The tool carriage of a hobby CNC router is a box, and this is the wall by which it hangs on its cross guides. Take the cross screw's axis and the middle of the box as datum. Behind the wall, four bearing blocks sit 28 mm either side and 50 mm above and below, each with M4 threads on a pattern 48 mm high and 15 mm wide, and one 4 mm dowel midway between the lower two. The screw's nut block has M4 threads at 14 mm above and below, 7 mm either side, and a dowel between each pair; it brings 210 N along the screw, 430 N when stalled.

The lower blocks must be free to settle on their shaft before they are tightened. In front, two 10 mm shafts stand 29 mm either side, and a key must pass them. The box's 12 mm floor and roof have outer faces 97 mm below and 100 mm above; its side walls are 88 mm apart, with rebates 2 mm deep. Wood screws of 3 x 20 mm hold them to this wall: floor and roof have pilots 15 mm either side, and the side walls have holes 17 and 82 mm above and below their mid-height. Yearly need: 200.

Nearly everything on this wall is a hole pattern, so it is one 92 x 197 mm plate of 9 mm birch plywood, routed from its front face. The countersinks of the four screws into roof and floor are cut from behind. Its width fills the 2 mm rebates of the side walls. Rebates across its own top and bottom, also 2 mm deep, place the roof and the floor.

The dowel holes come in three sizes. At the nut block they are 3.9 mm, a press fit, because play there would show at the cutter. Two dowels in 9 mm of wood take 430 N at 6 MPa (430 / (2 x 4 x 9)). At the upper blocks they are 4.1 mm, for location only. At the lower blocks they are 4.5 mm, like the bolt holes, so that those blocks can settle on their shaft.

The block bolts come 20.5 and 35.5 mm from the middle. A 2.5 mm key just passes on either side of the front shafts. Pilots 14 mm deep in the long edges take the side walls' screws.

CAD program (build123d, mm):

```python
"""Carriage back, lying on its rear face: x runs across, y up and z to the front. The origin is at the plate's middle, 1.5 mm above the cross screw's axis."""

from build123d import *

PLY, THIN = 12, 9
SHALLOW = 2
WOOD_PRESS = 0.1
BIG, SMALL = 3.5, 3  # wood screws
SHORT_LENGTH = 20
WOOD_CLEAR = {BIG: 3.8, SMALL: 3.2}
PILOT = {BIG: 2.5, SMALL: 2.1}
PILOT_SPARE = 1
CLEAR = {3: 3.4, 4: 4.5}  # metric screws
DOWEL_D = 4
DOWEL_HOLE = 4.1
THRUST_DOWEL_HOLE = DOWEL_D - WOOD_PRESS  # the dowels that pass a screw's thrust into plywood have no play
X_SCREW_Z = 259
X_SHAFT_PITCH = 100
X_SHAFT_Z = [X_SCREW_Z - X_SHAFT_PITCH / 2, X_SCREW_Z + X_SHAFT_PITCH / 2]
BLOCK_BOLT_ACROSS, BLOCK_BOLT_ALONG = 48, 15
BLOCK_BOLTS = [(s * BLOCK_BOLT_ACROSS / 2, t * BLOCK_BOLT_ALONG / 2) for s in (-1, 1) for t in (-1, 1)]  # across, along
NUT_BLOCK_ACROSS = 28
NUT_BLOCK_DOWELS = [(s * NUT_BLOCK_ACROSS / 2, 0) for s in (-1, 1)]  # across, along
NUT_BLOCK_BOLTS = [(across, t * 7) for across, _ in NUT_BLOCK_DOWELS for t in (-1, 1)]
CARRIAGE_WIDTH, CARRIAGE_HEIGHT, CARRIAGE_BOTTOM = 106, 197, 162
CARRIAGE_Z = CARRIAGE_BOTTOM + CARRIAGE_HEIGHT / 2
BOX_WIDTH = CARRIAGE_WIDTH - 2 * (THIN - SHALLOW)
DECK_Z = (CARRIAGE_HEIGHT - PLY) / 2
CHEEK_BACK_SCREW_Z = [-82, -17, 17, 82]
DECK_SCREW_Y = [-15, 15]
X_BLOCK_Y = [-28, 28]  # a key passes the Z shafts to every bolt
PX = (1, 0, 0)
PY = (0, 1, 0)
PZ = (0, 0, 1)
NZ = (0, 0, -1)
UP = (Align.CENTER, Align.CENTER, Align.MIN)


def at(origin, z=PZ, x=None):
    """A place whose z axis points along z."""
    return Location(Plane(origin, x_dir=x or (PY if z[0] else PX), z_dir=z))


def holes(points, d, level, depth=None, out=PZ):
    """Holes from a flat face at that level; through, if they have no depth."""
    with Locations(*[at((x, y, level), out) for x, y in points]):
        Hole(d / 2, depth)


def screw_holes(points, size):
    """Clearance holes for wood screws, countersunk on the underside."""
    with Locations(*[at((x, y, 0), NZ) for x, y in points]):
        CounterSinkHole(WOOD_CLEAR[size] / 2, size, counter_sink_angle=90)


def bores(mouths, d, depth):
    """Blind holes, each given by its mouth and the way that looks out of it."""
    with Locations(*[at(mouth, out) for mouth, out in mouths]):
        Hole(d / 2, depth)


def pilot_depth(length, passed):
    return length - passed + PILOT_SPARE


def rebates(fields, level, depth):
    """Fields (x0, y0, x1, y1) sunk into the face at that level."""
    for x0, y0, x1, y1 in fields:
        with Locations(((x0 + x1) / 2, (y0 + y1) / 2, level)):
            Box(x1 - x0, y1 - y0, 2 * depth, mode=Mode.SUBTRACT)


def shifted(points, centre):
    return [(centre[0] + x, centre[1] + y) for x, y in points]


CROSS_BOLTS, CROSS_DOWELS = ([(along, across) for across, along in points] for points in (NUT_BLOCK_BOLTS, NUT_BLOCK_DOWELS))
BOX_PILOT_DEPTH = pilot_depth(SHORT_LENGTH, THIN - SHALLOW)
PANEL_REBATES = [(-BOX_WIDTH / 2, z - PLY / 2, BOX_WIDTH / 2, z + PLY / 2) for z in (-DECK_Z, DECK_Z)]
PANEL_SCREWS = [(y, s * DECK_Z) for s in (-1, 1) for y in DECK_SCREW_Y]
PANEL_BLOCKS = [(y, z - CARRIAGE_Z) for z in X_SHAFT_Z for y in X_BLOCK_Y]
PANEL_BLOCK_BOLTS = [(y + along, z + across) for y, z in PANEL_BLOCKS for across, along in BLOCK_BOLTS]
LOWER_DOWELS, UPPER_DOWELS = ([(y, z - CARRIAGE_Z - BLOCK_BOLT_ACROSS / 2) for y in X_BLOCK_Y] for z in X_SHAFT_Z)
PANEL_NUT_BOLTS, PANEL_NUT_DOWELS = (shifted(points, (0, X_SCREW_Z - CARRIAGE_Z)) for points in (CROSS_BOLTS, CROSS_DOWELS))
PANEL_PILOTS = [((s * BOX_WIDTH / 2, z, THIN / 2), (s, 0, 0)) for s in (-1, 1) for z in CHEEK_BACK_SCREW_Z]

with BuildPart() as back:
    Box(BOX_WIDTH, CARRIAGE_HEIGHT, THIN, align=UP)
    rebates(PANEL_REBATES, THIN, SHALLOW)
    screw_holes(PANEL_SCREWS, SMALL)
    holes(PANEL_BLOCK_BOLTS + PANEL_NUT_BOLTS, CLEAR[4], THIN)
    holes(PANEL_NUT_DOWELS, THRUST_DOWEL_HOLE, THIN)
    holes(UPPER_DOWELS, DOWEL_HOLE, THIN)
    holes(LOWER_DOWELS, CLEAR[4], THIN)  # the lower blocks find their shaft before they are bolted tight
    bores(PANEL_PILOTS, PILOT[SMALL], BOX_PILOT_DEPTH)

result = back.part
```
